This is the deck of a small classroom rover, and it carries a 10 kg robot arm above the battery and wiring. Take the deck's top as zero height and the middle of its four support posts as origin, x forward. The posts, M4, stand at (±124, ±58.5) on a flat hull top 31.5 mm below, 272 x 142 mm. The arm's ring, 147 mm across, is centred at x 62 and screwed from above at (62 ± 63.5, ±17.5), M3. A control box, 81 x 67 mm, sits through the deck at x -86 and is lifted out by its sides; its plugs stand 2 mm out of its left side. Four M3 posts at (-111 and -37.5, ±55) hang its tray. The arm's leads come up at x -23, where a finger must reach them. A 2.4 GHz radio receiver and warm electronics lie beneath. Indoor use; 500 a year.

At 500 a year a folded lid in 1.5 mm 5052 needs no tool of its own. It is laser-cut, bent on four sides and anodised.

The deck is 137 mm wide, narrower than the ring, so the arm's 98 N goes into the side skirts. These are 31 mm deep and end 0.5 mm above the hull. Between posts 248 mm apart the load gives 98 x 186 x 62/248 = 4,560 N mm; shared by two skirts with 9 mm vents at that place, that is about 10 MPa.

The vents, 21 a side and 9 an end, let out heat. At 21.5 mm or less they pass little of the radio, whose half wave is about 62 mm at 2.4 GHz; it comes in by longer openings: round the plastic box, by the finger slot and through the gap under the skirts, which is narrow but up to 269 mm long. The box's opening is 83 x 69 mm, 1 mm clear all round, with a finger notch on each side and a wider bay on the left for the plugs. A 51 x 16 mm slot gives a finger access to the arm's leads. Holes of 4.2 mm take pressed-in nuts and posts. The corners stay open seams, so nothing is welded.

CAD program (FreeCAD, mm):

```python
"""Cover. The program's origin lies 9 mm ahead of the middle of the posts and 110 mm below the deck's top; x is forward, z up."""

import math

import FreeCAD as App
import Part
from FreeCAD import Vector

HULL_TOP = 78.5
SEAM, RELIEF = 0.4, 1.5  # open corner seams, and the reliefs beside the bends
CLEAR_M4 = 4.5
CLINCH_HOLE = {3: 4.2, 4: 5.4, 5: 6.4}
THIN = 1.5  # thickness of the sheet
COVER_X, COVER_L, COVER_W, POST_H, SKIRT_H = -9, 269, 137, 30, 31
DECK = HULL_TOP + POST_H + THIN
POST_DX, POST_Y, SPARE_D = 124, 58.5, 4
POSTS = [(COVER_X + i * POST_DX, j * POST_Y) for i in (-1, 1) for j in (-1, 1)]
VENT_PITCH, VENT_W, VENT_Z = 9.2, 3.6, 93
SIDE_VENTS = (12.5, 16, 21.5, 16, 12.5, 10.5, 9, 9, 9, 9, 12.5, 16, 12.5, 10.5, 9, 9, 9, 9, 9, 9, 9)  # heights, rear to front
END_VENTS = (16, 12.5, 9, 6.5, 4.5, 6.5, 9, 12.5, 16)
SLOT_X, SLOT_L, SLOT_W = -32, 51, 16
BOX_X = -95
WELL_L, WELL_W, WELL_R = 83, 69, 5  # deck opening for the control box
NOTCH_Y, NOTCH_ROOT, NOTCH_TIP = 46, 32, 18  # finger notches
PORT_Y, PORT_L = 40, 68  # room for the plugs of the box
WELL_HOLES, WELL_HOLE_D = [(BOX_X + i * 36.5, j * 41) for i in (-1, 1) for j in (-1, 1)], 3
TRAY_POSTS = [(x, j * 55) for x in (-120, -46.5) for j in (-1, 1)]
RING_X = 53
RING_SCREWS = [(i * 63.5, j * 17.5) for i in (-1, 1) for j in (-1, 1)]
DECK_HOLE = 30
Z = Vector(0, 0, 1)
XZ = App.Rotation(Vector(1, 0, 0), 90)  # stands a profile up along x
YZ = App.Rotation(Vector(1, 1, 1), 120)  # stands a profile up along y


def rounded(points, radii):
    """Polygon in XY, each corner rounded to its radius (0 keeps it sharp)."""
    corners = []
    for k, (p, r) in enumerate(zip(points, radii)):
        if r == 0:
            corners.append((p, None, p))
            continue
        a = (points[k - 1] - p).normalize()
        b = (points[(k + 1) % len(points)] - p).normalize()
        angle = a.getAngle(b) / 2
        reach = r / math.tan(angle)
        middle = p + (a + b).normalize() * (r / math.sin(angle) - r)
        corners.append((p + a * reach, middle, p + b * reach))
    edges = []
    for k, (start, middle, end) in enumerate(corners):
        edges.append(Part.LineSegment(corners[k - 1][2], start).toShape())
        if middle is not None:
            edges.append(Part.Arc(start, middle, end).toShape())
    return Part.Face(Part.Wire(edges))


def folded(face, t, r=None):
    """Section of folded sheet: one face runs through the points, the metal lies to its left, bends have the inside radius r."""
    r, points = r or t, [Vector(*p) for p in face]
    ways = [(b - a).normalize() for a, b in zip(points, points[1:])]
    lefts = [Z.cross(w) for w in ways]
    back = [p + (a + b) * (t / (1 + a.dot(b))) for p, a, b in zip(points, lefts[:1] + lefts, lefts + lefts[-1:])]
    bends = [(r + t, r) if a.cross(b).z > 0 else (r, r + t) for a, b in zip(ways, ways[1:])]
    face_radii = [0] + [bend[0] for bend in bends] + [0]
    back_radii = [0] + [bend[1] for bend in bends] + [0]
    return rounded(points + back[::-1], face_radii + back_radii[::-1])


def slot(x, y, length, width):
    """Slot in XY around (x, y), long in y."""
    r = width / 2
    s = length / 2 - r
    a, b = Vector(x + r, y - s, 0), Vector(x + r, y + s, 0)
    c, d = Vector(x - r, y + s, 0), Vector(x - r, y - s, 0)
    return Part.Face(Part.Wire([
        Part.LineSegment(a, b).toShape(),
        Part.Arc(b, Vector(x, y + length / 2, 0), c).toShape(),
        Part.LineSegment(c, d).toShape(),
        Part.Arc(d, Vector(x, y - length / 2, 0), a).toShape(),
    ]))


def vents(heights, middle):
    return Part.makeCompound([
        slot(middle + (k - (len(heights) - 1) / 2) * VENT_PITCH, VENT_Z, high, VENT_W)
        for k, high in enumerate(heights)
    ])


inset, low, neck = 2 * THIN + 0.5, DECK - SKIRT_H, DECK - 2 * THIN - RELIEF
rear, front, half = COVER_X - COVER_L / 2, COVER_X + COVER_L / 2, COVER_W / 2

section = folded([(half, low), (half, DECK), (-half, DECK), (-half, low)], THIN)
section.Placement = App.Placement(Vector(rear + inset, 0, 0), YZ)
cover = section.extrude(Vector(COVER_L - 2 * inset, 0, 0))

section = folded([(front, low), (front, DECK), (rear, DECK), (rear, low)], THIN)
section.Placement = App.Placement(Vector(0, inset - half, 0), XZ)
parts = [section.extrude(Vector(0, COVER_W - 2 * inset, 0))]

for y in (-half, half - THIN):  # below the bends the skirts nearly meet
    parts.append(Part.makeBox(COVER_L - 2 * THIN, THIN, neck - low, Vector(rear + THIN, y, low)))
for x in (rear, front - THIN):
    parts.append(Part.makeBox(THIN, COVER_W - 2 * (THIN + SEAM), neck - low, Vector(x, THIN + SEAM - half, low)))
cover = cover.multiFuse(parts).removeSplitter()
cover = cover.makeFillet(1, [e for e in cover.Edges if abs(e.CenterOfMass.z - low) < 0.01 and abs(e.Length - THIN) < 0.01])

row = vents(SIDE_VENTS, COVER_X)
row.Placement = App.Placement(Vector(0, -COVER_W, 0), XZ)
cover = cover.cut(row.extrude(Vector(0, 2 * COVER_W, 0)))

row = vents(END_VENTS, 0)
row.Placement = App.Placement(Vector(-COVER_L, 0, 0), YZ)
cover = cover.cut(row.extrude(Vector(2 * COVER_L, 0, 0)))

# half the width of the finger notch where it leaves the port
port_root = NOTCH_TIP / 2 + (NOTCH_ROOT - NOTCH_TIP) / 2 * (NOTCH_Y - PORT_Y) / (NOTCH_Y - WELL_W / 2)
flank = [
    (NOTCH_TIP / 2, -NOTCH_Y, 3),
    (NOTCH_ROOT / 2, -WELL_W / 2, 3),
    (WELL_L / 2, -WELL_W / 2, WELL_R),
    (WELL_L / 2, WELL_W / 2, WELL_R),
    (PORT_L / 2, WELL_W / 2, 1),
    (PORT_L / 2, PORT_Y, 1),
    (port_root, PORT_Y, 3),
    (NOTCH_TIP / 2, NOTCH_Y, 3),
]  # x, y, corner radius
outline = flank + [(-x, y, r) for x, y, r in flank[::-1]]
well = rounded([Vector(BOX_X + x, y, 0) for x, y, r in outline], [r for x, y, r in outline])

openings = []
for face in (well, slot(SLOT_X, 0, SLOT_L, SLOT_W)):
    openings.append(face.translated(Vector(0, 0, DECK - THIN)).extrude(Vector(0, 0, THIN)))
spare, ring = [(COVER_X, -POST_Y), (COVER_X, POST_Y)], [(RING_X + x, y) for x, y in RING_SCREWS]
for places, d in ((POSTS, CLEAR_M4), (spare, SPARE_D), (WELL_HOLES, WELL_HOLE_D), (TRAY_POSTS + ring, CLINCH_HOLE[3]), ([(RING_X, 0)], DECK_HOLE)):
    for x, y in places:
        openings.append(Part.makeCylinder(d / 2, THIN, Vector(x, y, DECK - THIN)))
cover = cover.cut(Part.makeCompound(openings))

result = cover
Part.show(result)
```
